Please design the piece that ties the tether's receptacle to the frame of an underwater vehicle's fin. The tether may pull with 1000 N straight aft or abeam, acting up to 60 mm behind the receptacle's seat.

Measure aft from the frame's rear edge. The frame is upright 5052-H32 aluminium plate, 20 mm thick. A 14 mm bore, 11 mm deep, enters that edge and runs on as an 11 mm hole. The receptacle's seat lies 104 mm aft on the same axis. Its flange is 38 mm in diameter and its M20x2.5 thread 15 mm long. Its lead ends in a plug of 10 mm diameter, which must pass through into the frame.

Plastic covers leave 44 mm of diameter free over the first 45 mm; beyond that they are cut to suit your piece. The vehicle works in fresh water down to 400 m. Quantity: two a year.

The side pull governs. At the frame's edge it makes 1000 N × 164 mm = 164 N m.

The socket is turned from 6061-T6 bar, which can be welded to the aluminium frame. A 13.8 mm pilot, 10 mm long, centres it in the frame's bore while it is welded. The shoulder and neck are 36 mm in diameter, inside the covers' 44 mm. The neck then sees 36 MPa. The worst place is the shoulder, where only the part that meets the 20 mm plate carries: about 82 MPa, taking the weld as full. Beside a weld 5052 is sure of only about 65 MPa before it yields, so the frame as it stands is a quarter over, and even a neck that filled the covers' 44 mm would still put 64 MPa into it. The frame's designer is therefore asked to change it, before the socket is welded on, to the same 20 mm plate in 6061-T6, welded with 5356 wire, which bears about 105 MPa there. Even that is close enough to ask for a proof pull.

Behind the neck the body widens over a cone to 60 mm, which seats the 38 mm flange fully and blends into the fin. The M20 thread is 19 mm deep for the 15 mm stem. An 11 mm bore through the rest passes the lead's 10 mm plug.

CAD program (CadQuery, mm):

```python
"""Tether socket."""

import math
import cadquery as cq

SAIL_FRAME_END_X = 2420
TETHER_NOSE_X = 2452
TETHER_X = 2524
TETHER_BOSS_D = 60
TETHER_NECK_D, TETHER_PILOT_D, TETHER_PILOT, TETHER_BORE = 36, 14, 10, 11  # the bore passes the plug on the receptacle's lead

TETHER_BOSS = ((26, TETHER_NOSE_X), (TETHER_BOSS_D, TETHER_NOSE_X + 34))  # (diameter, x) of the socket's bullet
BLEND = 50
EDGE = 5


def make_tether_socket():
    """From the shoulder that is welded with 5356 wire to the sail frame, which must be of 6061-T6; the receptacle's lead runs through it."""
    length = TETHER_X - SAIL_FRAME_END_X
    (nose, nose_x), (boss, boss_x) = TETHER_BOSS
    neck, neck_x = TETHER_NECK_D, nose_x + (TETHER_NECK_D - nose) * (boss_x - nose_x) / (boss - nose)
    neck_z, boss_z = neck_x - SAIL_FRAME_END_X, boss_x - SAIL_FRAME_END_X
    pilot_r = (TETHER_PILOT_D - 0.2) / 2

    # the blend's arc touches the cone and the boss at this distance from their corner
    slope = math.atan2((boss - neck) / 2, boss_z - neck_z)
    tangent = BLEND * math.tan(slope / 2)

    return (
        cq.Workplane("XZ")
        .moveTo(TETHER_BORE / 2, -TETHER_PILOT)
        .lineTo(pilot_r - 0.5, -TETHER_PILOT)
        .lineTo(pilot_r, -TETHER_PILOT + 0.5)
        .lineTo(pilot_r, 0)
        .lineTo(neck / 2, 0)
        .lineTo(neck / 2, neck_z)
        .lineTo(boss / 2 - tangent * math.sin(slope), boss_z - tangent * math.cos(slope))
        .tangentArcPoint((boss / 2, boss_z + tangent), relative=False)
        .lineTo(boss / 2, length - EDGE)
        .tangentArcPoint((boss / 2 - EDGE, length), relative=False)
        .lineTo(20 / 2, length)
        .lineTo(20 / 2, length - 19)
        .lineTo(17.5 / 2, length - 19)
        .lineTo(17.5 / 2, length - 26)
        .lineTo(TETHER_BORE / 2, length - 26)
        .close()
        .revolve(360, (0, 0), (0, 1))
    )


result = make_tether_socket()
```
